The last rib of a drone's wing closes the panel just outboard of the aileron, where the rounded tip begins.

Measured in mm, u forward from the trailing edge and z up from the chord line:
- Chord 212. Inside of the skins: top 2.7 at u = 211, 5.7 at 208, 9.4 at 201, 13.4 at 191, 17.8 at 170, 19.3 at 148, 19.4 at 127, 18.4 at 106, 16.4 at 85, 13.1 at 64; bottom, below the chord line, 1.9 at u = 211, 3.5 at 208, 4.8 at 201, 5.6 at 191, 5.9 at 178, 5.6 at 159; both then run straight to the trailing edge.
- A spar tube of 12 mm ends here, at u = 150, z = 7.
- The aileron's web butts against the inboard face near u = 58.
- The nose seam's tape stops short of this rib.
- The aileron's end passes 2.5 mm from it.
- It takes about 30 N of air load at 3 g.

Make 300 a year.

Because this rib closes the panel, it keeps its whole outline. The nose stays on, since no tape has to pass, and the tail runs back beside the aileron to about u = 18. Further aft the section gets too thin to cut in wood, so it ends blunt there.

For 30 N, 3 mm birch plywood is plenty; the laser cuts it in one pass. The edge stands 0.15 mm off the skins for glue.

The spar hole is 12.2 mm and leaves about 6 mm of wood above and below, the tightest place round the tube. Three round windows, at u = 86, 118 and 178, save weight and leave about 5 mm at top and bottom. Around u = 58 the rib is solid, which gives the aileron's web a plain face to butt on.

The model, in FreeCAD:

```python
"""Tip rib, drawn lying flat: x is the brief's u and y its z; the thickness runs along z, half to each side of 0."""

import math
import FreeCAD as App
import Part
from FreeCAD import Vector

SEAM = 0.09  # each half shell ends this far from its parting: half the glue line
BOND = 0.15  # glue line between a skin and what is bonded in it
RIB = 3
JOINT_Y, TIP_Y = 596, 1540
JOINT_CHORD, TIP_CHORD = 347, 212
UPPER = ((0, 0), (0.5, 1.25), (2, 2.7), (5, 4.45), (10, 6.3), (20, 8.4), (30, 9.1), (40, 9.15), (50, 8.7), (60, 7.75), (70, 6.2))
LOWER = ((0, 0), (0.5, 0.9), (2, 1.65), (5, 2.25), (10, 2.65), (16, 2.77), (25, 2.62))
TIP_SPAR_U = 150
TIP_SPAR_Z = 7
TIP_SPAR_D = 12
OUTER_RIB_Y = (876, 1000, 1270, 1540)


def along(rows, x):
    """The row at x, on smooth curves that pass through the given rows and never overshoot them."""
    k = min(max(sum(row[0] <= x for row in rows) - 1, 0), len(rows) - 2)
    step = rows[k + 1][0] - rows[k][0]
    t, values = (x - rows[k][0]) / step, []
    for i in range(1, len(rows[0])):
        rates = [(b[i] - a[i]) / (b[0] - a[0]) for a, b in zip(rows, rows[1:])]
        slopes = [rates[0], *(2 * p * q / (p + q) if p * q > 0 else 0 for p, q in zip(rates, rates[1:])), rates[-1]]
        values.append((1 + 2 * t) * (1 - t) ** 2 * rows[k][i] + t * (1 - t) ** 2 * step * slopes[k] + t * t * (3 - 2 * t) * rows[k + 1][i] + t * t * (t - 1) * step * slopes[k + 1])
    return values


def chord_at(y):
    return JOINT_CHORD + (TIP_CHORD - JOINT_CHORD) * (y - JOINT_Y) / (TIP_Y - JOINT_Y)


def foil(table, chord):
    """Points (u, height) from the nose to where the straight part begins."""
    return [(chord * (1 - x / 100), chord * z / 100) for x, z in table]


def spline(points, start, end, knots):
    """The cubic curve that passes the points at the given knots, with the velocities start and end at its ends."""
    t = [knots[0], *knots, knots[-1]]
    bases, ratios = [points[0] + start * ((knots[1] - knots[0]) / 3)], [0]
    for i in range(1, len(points) - 1):
        a, b, c, d, e = t[i - 1:i + 4]
        before = (d - c) ** 2 / (d - a)
        after = (c - b) ** 2 / (e - b)
        here = (d - c) * (c - a) / (d - a) + (c - b) * (e - c) / (e - b)
        pivot = here - before * ratios[-1]
        bases.append((points[i] * (d - b) - bases[-1] * before) * (1 / pivot))
        ratios.append(after / pivot)
    poles = [points[-1], points[-1] - end * ((knots[-1] - knots[-2]) / 3)]  # from the end to the start
    for base, ratio in zip(bases[::-1], ratios[::-1]):
        poles.append(base - poles[-1] * ratio)
    poles.append(points[0])
    curve = Part.BSplineCurve()
    curve.buildFromPolesMultsKnots(poles[::-1], [4] + [1] * (len(knots) - 2) + [4], knots, False, 3)
    return curve


def flank(points, way, out=0, lift=SEAM):
    """One side of a section, as a curve and a line, moved outward by out."""
    rise = math.atan2(points[-1][1], points[-1][0])
    turns = [-math.pi / 2, *(math.atan2(a[1] - b[1], a[0] - b[0]) for a, b in zip(points, points[2:])), rise]
    moved = [Vector(u - out * math.sin(t), way * (lift + h + out * math.cos(t)), 0) for (u, h), t in zip(points, turns)]
    table = UPPER if len(points) == len(UPPER) else LOWER
    knots = [0.0]
    for a, b in zip(table, table[1:]):
        knots.append(knots[-1] + math.dist(a, b) / 100)
    start = Vector(0, way * points[1][1] / knots[1] * 1.1, 0)
    end = Vector(-math.cos(rise), -way * math.sin(rise), 0) * points[0][0]
    return spline(moved, start, end, knots), Part.LineSegment(moved[-1], Vector(0, way * (lift + out / math.cos(rise)), 0))


def whole_section(upper, lower, out):
    """A closed section; inside the skins it ends blunt where it gets thinner than a rib can be."""
    (top, back), (bottom, belly) = flank(upper, 1, out), flank(lower, -1, out)
    back, belly = (
        Part.LineSegment(line.StartPoint, line.StartPoint + (line.EndPoint - line.StartPoint) * (1 - 18 / line.StartPoint.x))
        for line in (back, belly)
    )
    blunt = Part.LineSegment(back.EndPoint, belly.EndPoint)
    front = Part.LineSegment(bottom.StartPoint, top.StartPoint)
    return Part.Wire([curve.toShape() for curve in (top, back, blunt, belly, bottom, front)])


def rib(upper, lower, bores, windows, thickness=RIB):
    """bores: (u, z, diameter); windows: u of each lightening hole."""
    holes = list(bores)
    for u in windows:
        high, low = (along([(0, 0), *side[::-1]], u)[0] for side in (upper, lower))
        holes.append((u, (high - low) / 2, round(high + low - 11)))
    outline = Part.Face(whole_section(upper, lower, -BOND))
    outline.translate(Vector(0, 0, -thickness / 2))
    part = outline.extrude(Vector(0, 0, thickness))
    for u, z, diameter in holes:
        part = part.cut(Part.makeCylinder(diameter / 2, thickness + 2, Vector(u, z, -thickness / 2 - 1)))
    return part


def wing_rib(y, bores, windows, thickness=RIB):
    chord = chord_at(y + thickness / 2)
    return rib(foil(UPPER, chord), foil(LOWER, chord), bores, windows, thickness)


TIP_SPAR_HOLE = (TIP_SPAR_U, TIP_SPAR_Z, TIP_SPAR_D + 0.2)

result = wing_rib(OUTER_RIB_Y[3], (TIP_SPAR_HOLE,), (86, 118, 178))
Part.show(result)
```
